This part shapes the spray of a gun that runs at 0.7 bar in its head and may use 350 litres of air a minute. Measured back from the end of the 2.4 mm paint tip, the nozzle widens to 6.1 mm at 3 mm and 10 mm at 6 mm, and carries a 90° cone, 21 mm at its widest, at 15.2 mm; centre air arrives inside that cone and fan air outside it, and the two must stay apart. A screwed ring with a 35 mm bore presses forward-facing shoulders back at 12.7 mm, has a 32.7 mm opening ending at 10.5 mm, and must stay with the part when unscrewed, by a sprung ring of 1.2 mm wire. The part turns to set the fan upright or level, is washed in thinner, and is wanted 50,000 times a year.

Centre air must tear the paint evenly, so the gap round the tip has to be concentric. A 90° seat fits the nozzle's cone and is cut in one chucking with the 3.5 mm centre hole, leaving a 0.55 mm gap. The front face is flush with the tip, and four 1 mm holes beside it steady the cone of paint.

Fan air enters two horns through 3 mm drillings at 12.5 mm radius, outside the seat. Each horn has a 1.5 and a 2 mm jet at 60° to the axis, meeting it 9.4 and 14.4 mm ahead of the face. All openings total 18 mm², about 290 l/min at 0.7 bar.

A 34.8 mm flange takes the ring's pressure, and a groove 1.3 mm wide and 0.6 mm deep takes the wire. Horns on a round base suit a brass forging, drafted 2° outside, then turned, drilled and chromed.

The model, in CadQuery:

```python
"""Air cap. Heights run forward along the nozzle's axis, and the paint tip ends at z = 31."""

import math
import cadquery as cq

EDGE = 0.4  # usual chamfer
POINT = math.tan(math.radians(31))  # height of a 118 degree drill point per mm of radius

SIDEWAYS = (0, 1, 0)
FLANGE_D = 21
SEAT_Z = 15.8
CAP_FACE = 31
CAP_D = 32.4
CAP_FLANGE_D = 34.8
CAP_SHOULDER = 18.3
CAP_BAND = 22.5
CAP_DRAFT = 2
CAP_RIDGE, CAP_EAVES, HORN_FOOT, HORN_TOP, HORN_W, HORN_GAP, HORN_LEAN = 6, 23, 32.5, 42.5, 8, 16, 10
CAP_BORE = [(18, 10), (3.5, 17)]  # diameter and depth of each drill
HORN_R, HORN_BORE, JET_ANGLE, JETS = 12.5, (3, 24), 60, [(35.5, 1.5), (40, 2)]  # height and diameter of each jet
FACE_HOLES, FACE_HOLE_D = (3.3, 5.2), 1
CLIP_WIRE = 1.2
CLIP_Z = 21.5
CLIP_D, CLIP_GROOVE = CAP_D, CLIP_WIRE + 0.1


def slant(degrees):
    """The direction that leans back from upright by this angle."""
    return cq.Vector(math.sin(math.radians(degrees)), 0, math.cos(math.radians(degrees)))


def turned(*corners):
    """Revolves the half section with these (diameter, z) corners."""
    return cq.Workplane("XZ").polyline([(d / 2, z) for d, z in corners]).close().revolve(360, (0, 0), (0, 1))


def drilled(mouth, d, depth):
    """The room of a drilled hole, down from the plane of its mouth."""
    room = turned((0, 0), (d, 0), (d, -depth), (0, -depth - d / 2 * POINT))
    return cq.Workplane(obj=room.val().moved(mouth.location))


def bottom(x, z): return cq.Plane((x, 0, z), (1, 0, 0), (0, 0, -1))


def horn_face(z): return HORN_GAP / 2 + max(z - HORN_FOOT, 0) * math.tan(math.radians(HORN_LEAN))


def narrowed(z): return CAP_D - 2 * (z - CAP_BAND) * math.tan(math.radians(CAP_DRAFT))


# the part of the cap that stands out of its ring
cap = turned(
    (0, CAP_SHOULDER), (CAP_D, CAP_SHOULDER), (CAP_D, CAP_BAND),
    (narrowed(HORN_TOP - 1), HORN_TOP - 1), (narrowed(HORN_TOP) - 2, HORN_TOP), (0, HORN_TOP),
)

# the sloping cheeks and the horns' width
side = [
    (CAP_D / 2 + 1, 0), (CAP_D / 2 + 1, CAP_EAVES - 0.8),
    (CAP_RIDGE, CAP_FACE - 0.5), (HORN_W / 2, CAP_FACE + 0.5),
    (HORN_W / 2 - 0.7, HORN_TOP - 0.8), (HORN_W / 2 - 1.7, HORN_TOP + 0.2),
]
cheeks = cq.Workplane("YZ").polyline(side + [(-y, z) for y, z in side[::-1]]).close().extrude(CAP_D, both=True)
cap = cap.intersect(cheeks)

# the gap between the horns
gap = [(horn_face(z), z) for z in (CAP_FACE, HORN_FOOT, HORN_TOP + 1)]
cap = cap.cut(
    cq.Workplane("XZ").polyline(gap + [(-x, z) for x, z in gap[::-1]]).close().extrude(CAP_D, both=True)
)

# flange
cap = cap.union(turned(
    (0, SEAT_Z), (CAP_FLANGE_D - 2 * EDGE, SEAT_Z), (CAP_FLANGE_D, SEAT_Z + EDGE),
    (CAP_FLANGE_D, CAP_SHOULDER), (0, CAP_SHOULDER),
))

# clip groove
cap = cap.cut(
    cq.Workplane("XY", origin=(0, 0, CLIP_Z - CLIP_GROOVE / 2))
    .circle(99 / 2).circle((CLIP_D - CLIP_WIRE) / 2).extrude(CLIP_GROOVE)
)

# conical seat and bore
cap = cap.cut(turned((0, SEAT_Z), (FLANGE_D, SEAT_Z), (0, SEAT_Z + FLANGE_D / 2)))
for d, depth in CAP_BORE:
    cap = cap.cut(drilled(bottom(0, SEAT_Z), d, depth))

for side in (1, -1):
    cap = cap.cut(drilled(bottom(side * HORN_R, SEAT_Z), *HORN_BORE))
    cap = cap.cut(
        cq.Workplane("XY", origin=(0, 0, CAP_FACE))
        .pushPoints([(side * x, 0) for x in FACE_HOLES])
        .circle(FACE_HOLE_D / 2).extrude(-4)
    )

# jets in both horns
for side in (1, -1):
    for z, d in JETS:
        x = horn_face(z)
        out = slant(-side * JET_ANGLE)
        mouth = cq.Plane(cq.Vector(side * x, 0, z) + out * 0.5, SIDEWAYS, out)
        cap = cap.cut(drilled(mouth, d, (HORN_R - x) / slant(JET_ANGLE).x + 0.5))

result = cap
```
